This is the flexible finger of a small gripper. Work pressed against its grip side should make the tip curl round it, with no motor or cable in the finger.

Datum: midway between two mounting standoffs.

- Standoffs: hexagons, 4.5 mm across flats and 17 mm long, 12 mm apart, gripped by the finger during assembly. Plates are screwed to their ends and must hold the root without shake.
- Grip side: a flat face 10.8 mm from the datum, at 80° to the row of standoffs.
- Reach: at least 50 mm ahead of the row. Only 6.5 mm is free behind it.
- A soft cover is later moulded round the grip wall and the tip at 80 °C. It must be able to pass behind that wall.
- Normal load: 5 N on the grip side.
- 2,000 a year.

A hollow wedge with cross ribs does what is asked. When work pushes the grip wall in, the ribs carry the movement to the outer wall and the tip comes forward. TPU of 95 Shore A is elastic enough and bears the 80 °C.

It is injection moulded in a two-plate mould that parts at mid-width, with 1° of draft each way, and 0.5° in the hexagon sockets. On the root's grip side stand 20 grip dots, 0.22 mm high. The 16 that lie off the parting are undercuts of about 0.2 mm, but they are round and the TPU gives, so they slip out of the mould. Walls are 1.7 mm thick at the parting. Three free ribs are 1 mm at the sides; the two longer ones are 2.2 mm there in the middle, so they hinge at their ends. The open bays let the cover pass behind the grip wall.

The finger tapers from 24 mm deep at the rear to 2 mm at the tip, 57 mm ahead of the row.

The root is 17.5 mm wide. The plates squeeze it by 0.5 mm before they meet the standoffs, which removes shake. The hexagon sockets measure 4.4 mm at mid-width and grip the standoffs. Two slots avoid a thick block that would sink as it cools.

The part in FreeCAD (millimetres):

```python
"""Finger."""

import FreeCAD as App
import Part
from FreeCAD import Vector
from math import cos, pi, radians, sin, tan

CLEAR_D = 3.2  # ISO 273 fine, M3
WEDGE = 10  # half angle; the finger leans in as much, so its grip face runs straight ahead
ROW_X, ROW_Y = 11.8, 7.5  # the middle one of its three holes, from the pivot of the gripper's arm; only the grip dots are set out from there
ROW_PITCH = 6
FINGER_HALF = 11  # half its depth at the holes
FINGER_REAR, FINGER_TIP = -6, 57  # along its axis from the holes
FINGER_W = 17.5  # as moulded; the carrier plates squeeze its root down to their standoffs
FINGER_TAPER = 2.6  # of each side, from the root to the tip
FINGER_WALL = 1.7
FINGER_EDGE = 1  # round, along the outer wall
DRAFT = 1  # each way from the parting
FINGER_LEAN = FINGER_W / 2 * tan(radians(DRAFT))  # what the draft adds at the parting
RIB_FIRST, RIB_PITCH, RIBS = 5.6, 10.2, 5  # the first closes the root, the last the tip
RIB_HINGE, RIB_BELLY = 1, 2.2
RIB_RAMP = 1
BELLIES = (9.5, 5, 1.6)  # lengths of the thick middles, from the root on
RIB_FILLET = 0.4
CORE_AT, CORE_W, CORE_WALL = 3.9, 1.2, 2  # slots that thin the root under the carrier plates
SOCKET_AF, SOCKET_DRAFT = 4.4, 0.5  # the two outer holes are hexagons, which grip the standoffs
DOT_FIRST, DOT_ALONG, DOT_ACROSS, DOT_ROWS, DOT_COLUMNS = 5.4, 3.1, 3.6, 4, 5
DOT_BALL, DOT_H = 0.8, 0.22
FACE_Y = ROW_Y - FINGER_HALF * cos(radians(WEDGE))
CARRIER_FRONT = 5.8


def half_depth(along):
    return FINGER_HALF - along * tan(radians(WEDGE))


FINGER_PLACE = App.Placement(Vector(ROW_X, ROW_Y, 0), App.Rotation(Vector(0, 0, 1), -WEDGE))
RIBS_AT = [RIB_FIRST + k * RIB_PITCH for k in range(RIBS)]


def polygon(points):
    """A closed wire through the points."""
    return Part.makePolygon(points + points[:1])


def widening(wire, draft):
    """A pocket from the parting up, which widens by the draft."""
    height = FINGER_W / 2
    top = wire.makeOffset2D(height * tan(radians(draft)), 2)
    top.translate(Vector(0, 0, height))
    return Part.makeLoft([wire, top], True, True)


def side_view():
    """The finger's taper in width."""
    root, end = FINGER_W / 2, 1.2 * FINGER_TIP
    tip = root - (end - CARRIER_FRONT) * tan(radians(FINGER_TAPER))
    points = [(2 * FINGER_REAR, -root), (CARRIER_FRONT, -root), (end, -tip), (end, tip), (CARRIER_FRONT, root), (2 * FINGER_REAR, root)]
    return Part.Face(polygon([Vector(x, -2 * FINGER_HALF, z) for x, z in points]))


def finger_body():
    """The upper half of the solid wedge, with its draft."""
    def section(z):
        inset = z * tan(radians(DRAFT))
        rear, tip = FINGER_REAR + inset, FINGER_TIP - inset
        return [Vector(along, k * (half_depth(along) - inset / cos(radians(WEDGE))), z) for along, k in ((rear, -1), (tip, -1), (tip, 1), (rear, 1))]

    low, high = section(0), section(FINGER_W)
    sides = [[low[k - 1], low[k], high[k], high[k - 1]] for k in range(4)]
    return Part.Solid(Part.Shell([Part.Face(polygon(points)) for points in [low, high] + sides]))


def finger_windows():
    """The rooms between walls and ribs, as they are at the parting."""
    inner = lambda along: half_depth(along) - FINGER_WALL / cos(radians(WEDGE))
    thin, thick = RIB_HINGE / 2 + FINGER_LEAN, RIB_BELLY / 2 + FINGER_LEAN
    bellies = []
    for along, length in zip(RIBS_AT, BELLIES):
        flat, foot = length / 2, length / 2 + RIB_RAMP
        half = [(thin, -foot), (thick, -flat), (thick, flat), (thin, foot)]
        points = [Vector(along + x, y, 0) for x, y in half] + [Vector(along - x, -y, 0) for x, y in half]
        bellies.append(Part.Face(polygon(points)))
    windows = []
    for rib, following in zip(RIBS_AT, RIBS_AT[1:]):
        first, last = rib + thin, following - thin
        room = polygon([Vector(first, -inner(first), 0), Vector(last, -inner(last), 0), Vector(last, inner(last), 0), Vector(first, inner(first), 0)])
        # in with sharp corners and out again with round ones
        room = room.makeOffset2D(-RIB_FILLET, 2).makeOffset2D(RIB_FILLET, 0)
        windows.append(Part.Face(room).cut(bellies).Faces[0].OuterWire)
    return windows


def core_slot(along):
    """A slot across the finger."""
    r = CORE_W / 2
    end = half_depth(along) - CORE_WALL
    a, b = Vector(along + r, r - end, 0), Vector(along + r, end - r, 0)
    c, d = Vector(along - r, end - r, 0), Vector(along - r, r - end, 0)
    return Part.Wire([
        Part.LineSegment(a, b).toShape(),
        Part.Arc(b, Vector(along, end, 0), c).toShape(),
        Part.LineSegment(c, d).toShape(),
        Part.Arc(d, Vector(along, -end, 0), a).toShape(),
    ])


def make_finger():
    """Its middle hole is the origin, and it points along x. The mould parts at z = 0."""
    width = side_view().extrude(Vector(0, 4 * FINGER_HALF, 0))
    half = finger_body().common(width).Solids[0]
    outer_edges = [e for e in half.Edges if all(v.Z > FINGER_EDGE and v.Y > 0 for v in e.Vertexes)]
    half = half.makeFillet(FINGER_EDGE, outer_edges)

    pockets = [widening(window, DRAFT) for window in finger_windows()]
    for along in (-CORE_AT, CORE_AT):
        pockets.append(widening(core_slot(along), DRAFT))
    corner = SOCKET_AF / 2 / cos(pi / 6)
    for y in (-ROW_PITCH, ROW_PITCH):
        angles = [radians(30 + 60 * k) for k in range(6)]
        socket = polygon([Vector(corner * cos(a), y + corner * sin(a), 0) for a in angles])
        pockets.append(widening(socket, SOCKET_DRAFT))
    pockets.append(Part.makeCone(CLEAR_D / 2, CLEAR_D / 2 + FINGER_LEAN, FINGER_W / 2))
    for pocket in pockets:
        half = half.cut(pocket)

    finger = half.fuse(half.mirror(Vector(0, 0, 0), Vector(0, 0, 1))).removeSplitter()

    # grip dots on the root's inner face
    dots = []
    for column in range(DOT_COLUMNS):
        z = (column - (DOT_COLUMNS - 1) / 2) * DOT_ACROSS
        y = FACE_Y + abs(z) * tan(radians(DRAFT)) + DOT_BALL - DOT_H
        for row in range(DOT_ROWS):
            dot = Part.makeSphere(DOT_BALL)
            dot.Placement = FINGER_PLACE.inverse() * App.Placement(Vector(DOT_FIRST + row * DOT_ALONG, y, z), App.Rotation(Vector(0, 0, 1), 90))
            dots.append(dot)
    return finger.fuse(dots)


result = make_finger()
Part.show(result)
```
